- Carries a slot sensor beside a slide's body, movable along it for setting. Three a slide: 1,500 a year.
- Datum: the body's side face, at the level of the bracket's underside.
- Body: a continuous slot with M3 nuts, 13.25 above the datum. Sensor leads run in a groove 1.5 below it.
- Sensor: base 24 x 13.5 x 3.5, M3 holes 18 apart; fork 11 wide, 16 high; lead outlet 5 diameter, 4.5 long, pointing down.
- Beam line: 10.5 out from the body, with about 1 mm of sideways setting.
- Two sensors stand 49.5 apart; another at the far end is mounted toward the opposite end of its bracket.
- The fixing screws must stay reachable with the sensor on.
- Load: sensor weight and lead tug only.

One bracket has to serve both hands, so the shelf has sensor places at both ends, 12 mm each side of the middle. Each has two slots and a 7 mm hole for the lead outlet. The slots are 5.4 mm long for M3 screws, which allows 1 mm of setting each way.

A plain angle with one bend is enough: 1.5 mm DC01, laser-cut and zinc plated. It is 49 mm long, so two neighbours fit at 49.5 mm spacing. The shelf reaches 18 mm out and carries the whole sensor base.

The two fixing holes lie 21 mm from the middle. There a driver passes over the sensor's low base and beside its fork, so the bracket can be slid and fixed with the sensor in place. The upright is 17.5 mm high, enough to surround the holes at 13.25 mm.

The model, in CadQuery:

```python
"""Sensor bracket. Its origin lies on the body's side, level with the shelf's underside."""

import cadquery as cq

WIDTH = 80
HEIGHT = 75
AXIS_Z = HEIGHT / 2
CLEAR = {3: 3.4, 4: 4.5, 5: 5.5}
BOLT_SQUARE = 49.5  # from the lower to the upper slot in the body's side; the bracket hangs on the upper
HIGH_Z = AXIS_Z + BOLT_SQUARE / 2
BEAM_Y = 50.5
BRACKET = (49, 18, 17.5)  # long, out from the body, high
BRACKET_T = 1.5
BRACKET_Z = 49
BRACKET_SCREW_X = 21
BRACKET_SLOT = 5.4
SENSOR_SCREW_X = 9
SENSOR_OFFSET = 12
LEAD_HOLE = 7


def shelf_holes():
    """Places for a sensor at either end of the bracket: the slots of its screws, and the holes for its lead."""
    slots = [end * SENSOR_OFFSET + side * SENSOR_SCREW_X for end in (-1, 1) for side in (-1, 1)]
    return slots, [end * SENSOR_OFFSET for end in (-1, 1)]


t, (length, out, high) = BRACKET_T, BRACKET
slots, leads = shelf_holes()

bracket = (
    cq.Workplane("YZ")
    .polyline([(0, high), (0, 0), (-out, 0), (-out, t), (-t, t), (-t, high)])
    .close()
    .extrude(length / 2, both=True)
    .edges(cq.selectors.NearestToPointSelector((0, -t, t)))
    .fillet(t)
    .edges(cq.selectors.NearestToPointSelector((0, 0, 0)))
    .fillet(2 * t)
)

bracket = (
    bracket.copyWorkplane(cq.Workplane("XZ"))
    .pushPoints([(side * BRACKET_SCREW_X, HIGH_Z - BRACKET_Z) for side in (-1, 1)])
    .circle(CLEAR[3] / 2)
    .cutBlind(t)
)

bracket = (
    bracket.copyWorkplane(cq.Workplane("XY"))
    .pushPoints([(x, WIDTH / 2 - BEAM_Y) for x in slots])
    .slot2D(BRACKET_SLOT, CLEAR[3], 90)
    .cutBlind(t)
    .copyWorkplane(cq.Workplane("XY"))
    .pushPoints([(x, WIDTH / 2 - BEAM_Y) for x in leads])
    .circle(LEAD_HOLE / 2)
    .cutBlind(t)
)

result = bracket
```
